Design the plate that carries the idler wheel of a toothed belt and lets a technician tension that belt. It lies on the flat face of a 10 mm aluminium frame, which has two M4 threads 40 mm apart, square to the belt and centred on the wheel's axis. The wheel is bought with a stud: M5, 4.8 mm of thread, and a shoulder that must seat on the plate. The belt's middle has to run 12 mm off the frame, and the wheel's near flange, 22 mm across, is 6 mm off it. Each of the belt's two runs pulls with up to 120 N, so the wheel sees 240 N along the belt. The axis must shift at least 3 mm either way. Each machine has two, which makes 300 a year, in a dry, closed space.

The stud has 4.8 mm of thread to hold 240 N that acts 7 mm off the plate. So short an M5 thread should not wear when the stud is changed, so the plate is stainless 304 and not aluminium. It is laser-cut, with the M5 hole drilled and tapped in a jig.

It is 5 mm thick: enough for the whole thread, and still 1 mm clear of the wheel's flange. At 24 × 56 mm it reaches past both frame screws.

Two slots, 5 mm wide and 13 long, lie 20 mm either side of the axis and give 4.5 mm of shift each way. Every millimetre of shift takes up 2 mm of belt. The screw heads stand outside the wheel's flange, so a key reaches them with the belt on.

Friction alone holds the setting: two M4 screws at about 2 kN each and a coefficient of 0.15 give 600 N against 240.

The model, in build123d:

```python
"""Idler plate."""

import math
from build123d import *

X, Y, Z = Vector(1, 0, 0), Vector(0, 1, 0), Vector(0, 0, 1)
SIDES = (-1, 1)
IDLER_PLATE_T = 5
IDLER_SCREW = 20
TAKE_UP = 4
CLEARANCE = {2.5: 2.9, 2.9: 3.4, 3: 3.4, 4: 4.5, 5: 5.5, 6: 6.6}
ADD, CUT = Mode.ADD, Mode.SUBTRACT
ON_END = (Align.CENTER, Align.CENTER, Align.MIN)


def about(half, middle=0):
    return middle - half, middle + half


def outline(corners):
    """A face from its corners: (u, v), or (u, v, radius) where the corner is rounded."""
    points, marks = [Vector(*c[:2]) for c in corners], []
    for k, (corner, p) in enumerate(zip(corners, points)):
        back, on = (points[k - 1] - p).normalized(), (points[(k + 1) % len(points)] - p).normalized()
        radius, half = corner[2] if len(corner) > 2 else 0, math.radians(back.get_angle(on)) / 2
        run = radius / math.tan(half)
        marks.append((p + back * run, p + (back + on).normalized() * (radius / math.sin(half) - radius), p + on * run) if radius else (p, p, p))
    arcs = [Edge.make_three_point_arc(*m) for m in marks if (m[0] - m[2]).length > 1e-6]
    lines = [Edge.make_line(a[2], b[0]) for a, b in zip(marks, marks[1:] + marks[:1]) if (a[2] - b[0]).length > 1e-6]
    return Face(Wire(arcs + lines))


def rectangle(us, vs, radius=0):
    return outline([(us[0], vs[0], radius), (us[1], vs[0], radius), (us[1], vs[1], radius), (us[0], vs[1], radius)])


def prism(sketches, axis, span, mode=ADD):
    """Extrudes sketches along an axis; they are drawn in (y, z) for X, (x, z) for Y and (x, y) for Z."""
    plane = Plane.YZ if axis == X else Plane.XZ if axis == Y else Plane.XY
    faces = [Pos(axis * span[0]) * (plane * s) for s in (sketches if isinstance(sketches, list) else [sketches])]
    extrude(faces, amount=span[1] - span[0], dir=axis, mode=mode)


def block(xs, ys, zs, mode=ADD, radius=0):
    prism(rectangle(xs, ys, radius), Z, zs, mode)


def rounds(points, way, d, length, mode=ADD):
    with Locations(*[Plane(Vector(p), z_dir=way) for p in points]):
        Cylinder(d / 2, length, align=ON_END, mode=mode)


def bores(points, way, d, depth):
    rounds(points, way, d, depth, CUT)


def slot(a, b, width):
    a, b = Vector(*a), Vector(*b)
    return Pos((a + b) / 2) * Rot(0, 0, math.degrees(math.atan2((b - a).Y, (b - a).X))) * rectangle(about(((b - a).length + width) / 2), about(width / 2), width / 2)


with BuildPart() as p:
    block(about(12), about(28), (0, IDLER_PLATE_T), radius=3)
    prism([slot((-TAKE_UP, s * IDLER_SCREW), (TAKE_UP, s * IDLER_SCREW), CLEARANCE[4] + 0.5) for s in SIDES], Z, (0, IDLER_PLATE_T), CUT)
    bores([(0, 0, 0)], Z, 5, IDLER_PLATE_T)

result = p.part
```
